- Job: the rotor shaft of a 750 W servo motor with brake and encoder.
- Datum: the motor's mounting face; negative is forwards.
- Pinion: 16 mm socket, 29 deep, with a 1.2 mm chamfer at its mouth; its rear face at −22, a 5 mm cross pin at −37.5.
- Seal collar: bore 23, from −5.3 to 4.
- Bearings: 25 bore, 4 to 19; 15 bore, 54.5 to 65.5.
- Rotor yoke: bore 28, end faces of the bore at 23.5 and 50.5.
- Brake hub: bore 12, 70.5 to 83.5, key 4 × 4 × 10, circlip behind it.
- Dust seal for a 10 mm shaft at 97.3 to 100.3.
- Encoder hub: bore 10, from 109, slid to adjust; M3 set screw at 112, in line with the key.
- Loads: 7.1 N m between yoke and pinion, 4.3 N m at the brake hub, 392 N radial at −35, 147 N axial; 4,500 rpm.
- 5,000 a year.

Every neighbour has a round bore, so the shaft is turned from C45 bar and its fitted seats are ground. The diameters fall from a 31 mm shoulder towards both ends, and each part goes on from its own end without scraping another's seat. The shoulder stops the front bearing on one side and the yoke on the other. The seats on both sides of it must run true to each other, so they are ground between centres, and each end has one, 60° and 4 mm across. With a centre in the rear end alone, the stub would be held in a chuck, whose jaws easily run out by some hundredths of a millimetre. The stub's centre is 3.5 mm deep and ends 4.5 mm short of the cross hole.

The stub is 26 mm long, 3 mm less than the socket, so the pinion seats on the 22 mm neck. Its root has a 1 mm radius. There the side load bends it with 392 × 13 / 402 = 13 MPa. The keyed seat is the tightest place in torsion: on the 9.5 mm left under the keyway, 4.3 N m makes 26 MPa.

The cross hole is drilled and reamed through the pinion after pressing, so the two holes line up. A flat 0.5 mm deep and 6 mm long seats the set screw while the encoder hub is adjusted. The dust seal has to pass this flat and the tail's end, where the 0.3 mm chamfer leaves 9.4 mm; its lip wants a lead-in from about 8.5 mm. The bare edges can cut or fold the lip, so the seal goes on over a steel sleeve with a 0.2 mm wall that covers both. The sleeve's nose rests on the tail's end and tapers to 8.5 mm behind it; its mouth lies at 105, in front of the flat. Once the seal is in place, the sleeve is drawn off to the rear.

CAD program (OpenSCAD, mm):

```openscad
// Shaft. Its origin lies in the flange's mounting face.

$fn = 96;
eps = 0.01;

SLIP = 0.04;
PRESS = 0.03;
BEARING_FIT = 0.006;
FRONT_BEARING = [25, 52, 15, 33.6];  // 6205
FRONT_BEARING_AT = 4;
REAR_BEARING = [15, 35, 11, 21.4];  // 6202
REAR_BEARING_AT = 54.5;
SLEEVE_END = -22;
PIN_D = 5;
PIN_AT = -37.5;
NECK_D = 22;
NECK_GROOVE_D = 21;
NECK_GROOVE_W = 1.5;
COLLAR_SEAT_D = 23;
COLLAR_SEAT_AT = -8;
STUB_D = 16;
STUB_AT = -48;
STUB_R = 1;
SHOULDER_D = 31;
YOKE_SEAT_D = 28;
STEP_D = 20;
HUB_SEAT_D = 12;
TAIL_D = 10;
// the dust seal passes the tail's end and its flat on a fitting sleeve
TAIL_AT = 86;
SHAFT_END = 118.5;
TAIL_FLAT = 0.5;
TAIL_FLAT_L = 6;
HUB_KEY = [4, 4, 10, 2.5, 1.8];  // DIN 6885 A: width, height, length, depth in shaft and in hub
CLIP_GROOVE_D = 11.5;  // DIN 471 for a shaft of 12
CLIP_GROOVE_W = 1.1;
STACK_AT = 22;
LAMINATION_T = 0.5;
LAMINATIONS = 60;
STACK_L = LAMINATION_T * LAMINATIONS;
BALANCE_L = 1.5;
HUB_AT = 70.5;
HUB_L = 13;
SET_SCREW_AT = 112;

function slope(length, angle) = length * tan(angle);

module ring(inside, outside, height) {
    difference() {
        cylinder(d = outside, h = height);
        translate([0, 0, -eps]) cylinder(d = inside, h = height + 2 * eps);
    }
}

BEARING_SEAT_AT = FRONT_BEARING_AT + 0.3;
SHOULDER_AT = FRONT_BEARING_AT + FRONT_BEARING[2];
HUB_KEY_AT = HUB_AT + HUB_L / 2;
CLIP_AT = HUB_AT + HUB_L;
SHAFT_CENTRE_D = 4;  // a centre of 60 degrees in each end, for grinding

// diameter of each step and where it begins, from the shaft's end inwards
SHAFT_FRONT = [
    [STUB_D + PRESS, STUB_AT],
    [NECK_D, SLEEVE_END],
    [COLLAR_SEAT_D + PRESS, COLLAR_SEAT_AT],
    [FRONT_BEARING[0] + BEARING_FIT, BEARING_SEAT_AT],
    [SHOULDER_D, SHOULDER_AT]
];
SHAFT_REAR = [
    [TAIL_D - SLIP / 2, SHAFT_END],
    [HUB_SEAT_D - SLIP / 2, TAIL_AT],
    [REAR_BEARING[0] + BEARING_FIT, HUB_AT],
    [STEP_D, REAR_BEARING_AT],
    [YOKE_SEAT_D + PRESS, STACK_AT + STACK_L],
    [SHOULDER_D, STACK_AT + BALANCE_L]
];

// The contour of a shaft's steps, each with a chamfer; a low step is all chamfer.
function stepped(steps, way, edge = 0.3) = [
    for (i = [0 : len(steps) - 1])
        let (d = steps[i][0], z = steps[i][1], before = i > 0 ? steps[i - 1][0] : 0)
        each [
            if (i > 0) [before / 2, z],
            if (i == 0 || d - before >= 1.5) [d / 2 - edge, z],
            [d / 2, z + way * edge]
        ]
];

module keyway(key, d, z) {
    width = key[0];
    height = key[1];
    length = key[2];
    depth = key[3];
    translate([0, d / 2 - depth + height, z])
        rotate([90, 0, 0])
            linear_extrude(height)
                hull()
                    for (side = [-1, 1])
                        translate([0, side * (length - width) / 2]) circle(d = width);
}

front = stepped(SHAFT_FRONT, 1);
rear = stepped(SHAFT_REAR, -1);

// the stub's root
root = [for (a = [180 : -5 : 90]) front[2] + STUB_R * [1 + cos(a), sin(a) - 1]];

module half_section() {
    polygon([
        [0, STUB_AT + slope(SHAFT_CENTRE_D / 2, 60)],
        [SHAFT_CENTRE_D / 2, STUB_AT],
        front[0],
        front[1],
        each root,
        for (i = [3 : len(front) - 1]) front[i],
        for (i = [len(rear) - 1 : -1 : 0]) rear[i],
        [SHAFT_CENTRE_D / 2, SHAFT_END],
        [0, SHAFT_END - slope(SHAFT_CENTRE_D / 2, 60)]
    ]);
}

module shaft() {
    difference() {
        rotate_extrude() half_section();
        translate([0, 0, COLLAR_SEAT_AT - NECK_GROOVE_W])
            ring(NECK_GROOVE_D, SHOULDER_D, NECK_GROOVE_W);
        translate([0, 0, CLIP_AT])
            ring(CLIP_GROOVE_D, SHOULDER_D, CLIP_GROOVE_W);
        keyway(HUB_KEY, HUB_SEAT_D, HUB_KEY_AT);
        translate([0, TAIL_D / 2, SET_SCREW_AT])
            cube([TAIL_D, 2 * TAIL_FLAT, TAIL_FLAT_L], center = true);
        translate([0, 0, PIN_AT])
            rotate([0, 90, 0])
                cylinder(d = PIN_D, h = 2 * STUB_D, center = true);
    }
}

shaft();
```
